This beam runs along the left edge of a glass-cutting table, between end plates 5320 mm apart, on four legs 150 mm wide centred 30, 1660, 3290 and 4920 mm from its front end. Its top takes the edge of the deck boards with six M6 screws; its outer face takes, measured up from the underside, cladding screws (M6) at 15 mm, a guide bar's 17 M8 bolts at 83 mm and 320 mm pitch, and wooden edging (M6) at 180 mm. One end of a travelling bridge loads the guide bar with 2.6 kN anywhere along it, the bar is set straight on its own jack screws, two switch leads must pass inward 540 and 4780 mm from the front, and we build 20 a year.

Straightness under the moving bridge matters more than strength. A 150 x 200 x 5 mm box tube has a second moment of area of about 20 million mm⁴. Over the 1630 mm between legs, 2.6 kN at mid-span then bends it by 0.06 mm, even taken as simply supported. The 150 mm width matches the legs, so the welds line up.

S235 is enough at that load. The outer face stays as rolled, because the guide bar is set off it by jack screws.

A 5 mm wall holds five turns of M6 and four of M8, so all the screws go straight into tapped holes without nuts that nobody could reach inside. Two 16 mm holes pass through both walls for the switch leads. The piece is sawn to length from one bar, drilled, tapped and welded in.

The model, in FreeCAD:

```python
"""Left side beam. Its origin is in its middle: the front end is at y = -2660, the underside at z = -100 and the outer face at x = -75."""

import FreeCAD as App
import Part
from FreeCAD import Vector

DOWN = Vector(0, 0, -1)
RIGHT = Vector(1, 0, 0)


def row(count, step, middle=0):
    return [middle + (k - (count - 1) / 2) * step for k in range(count)]


DECK_DEPTH = 5400
DECK_Z = 930
FELT_T, BOARD_T = 3, 22
FRAME_Z = DECK_Z - FELT_T - BOARD_T
EDGING_W = 40
MID_Y = (EDGING_W + DECK_DEPTH) / 2
SLOT_Y = 1930
NOTCHED_MID_Y = 2840
RAMP_END = 5350
RAMP_L = 200
FRONT_L, NOTCHED_L = (SLOT_Y - EDGING_W) / 2, 2 * (NOTCHED_MID_Y - SLOT_Y)
REAR_L = RAMP_END - SLOT_Y - NOTCHED_L
FRONT_MID_Y, REAR_MID_Y = EDGING_W + FRONT_L, RAMP_END - REAR_L / 2
NOTCHED_SCREWS = row(2, 1680)
REAR_SCREWS = row(2, 1260, -RAMP_L / 2)
CORNER_SCREWS = row(2, FRONT_L + 660)
FINGER_SCREWS_Y = [NOTCHED_MID_Y + y for y in NOTCHED_SCREWS] + [REAR_MID_Y + y for y in REAR_SCREWS]
SIDE_EDGING_L = (DECK_DEPTH - EDGING_W) / 2
EDGING_SCREWS, EDGING_SCREW_Z = row(4, 800), 885
SIDE_BEAM = (150, 200, 5)
SILL = (100, 160, 4)
LEG = (150, 100, 4)
BAY, SILL_Z0 = 1630, 120
LEGS_Y = [EDGING_W + LEG[1] / 2 + k * BAY for k in range(4)]
BAYS_Y = [y + BAY / 2 for y in LEGS_Y[:3]]
UNDER_Z = FRAME_Z - SIDE_BEAM[1]
SILL_Z = SILL_Z0 + SILL[1] / 2
BEAM_Z = FRAME_Z - SIDE_BEAM[1] / 2
STOP_T = 20
SIDE_L = DECK_DEPTH - EDGING_W - 2 * STOP_T
PANEL_Z = 457.5
PANEL_SCREWS = [(along, up) for along in row(2, 1000) for up in (SILL_Z - PANEL_Z, UNDER_Z + 15 - PANEL_Z)]
SEAT_BOLTS_Y = row(17, 320)
SEAT_BOLT_Z = 788
LIMITS_Y = row(2, 4240)
LIMIT_Z = SEAT_BOLT_Z
LIMIT_PORT = 16


def drill(shape, d, depth, way, points):
    return shape.cut([Part.makeCylinder(d / 2, depth, point, way) for point in points])


def rounded_bar(width, height, length, radius):
    bar = Part.makeBox(width, length, height, Vector(-width / 2, -length / 2, -height / 2))
    return bar.makeFillet(radius, [e for e in bar.Edges if e.BoundBox.YLength > length / 2])


def box_tube(size, length):
    width, height, wall = size
    outside = rounded_bar(width, height, length, 2 * wall)
    inside = rounded_bar(width - 2 * wall, height - 2 * wall, length, wall)
    return outside.cut(inside)


side = -1

width, height, wall = SIDE_BEAM
boards = [FRONT_MID_Y + y for y in CORNER_SCREWS] + FINGER_SCREWS_Y
edging = [(y + along, EDGING_SCREW_Z) for y in row(2, SIDE_EDGING_L, MID_Y) for along in EDGING_SCREWS]
panels = [(y + along, PANEL_Z + up) for y in BAYS_Y for along, up in PANEL_SCREWS if up > 0]
inward = Vector(-side, 0, 0)

beam = box_tube(SIDE_BEAM, SIDE_L)
beam = drill(beam, 6, wall, DOWN, [Vector(0, y - MID_Y, height / 2) for y in boards])
beam = drill(beam, 6, wall, inward, [Vector(side * width / 2, y - MID_Y, z - BEAM_Z) for y, z in edging + panels])
beam = drill(beam, 8, wall, inward, [Vector(side * width / 2, y, SEAT_BOLT_Z - BEAM_Z) for y in SEAT_BOLTS_Y])
if side < 0:
    beam = drill(beam, LIMIT_PORT, width, RIGHT, [Vector(-width / 2, y, LIMIT_Z - BEAM_Z) for y in LIMITS_Y])  # leads of the two travel switches

result = beam
Part.show(result)
```
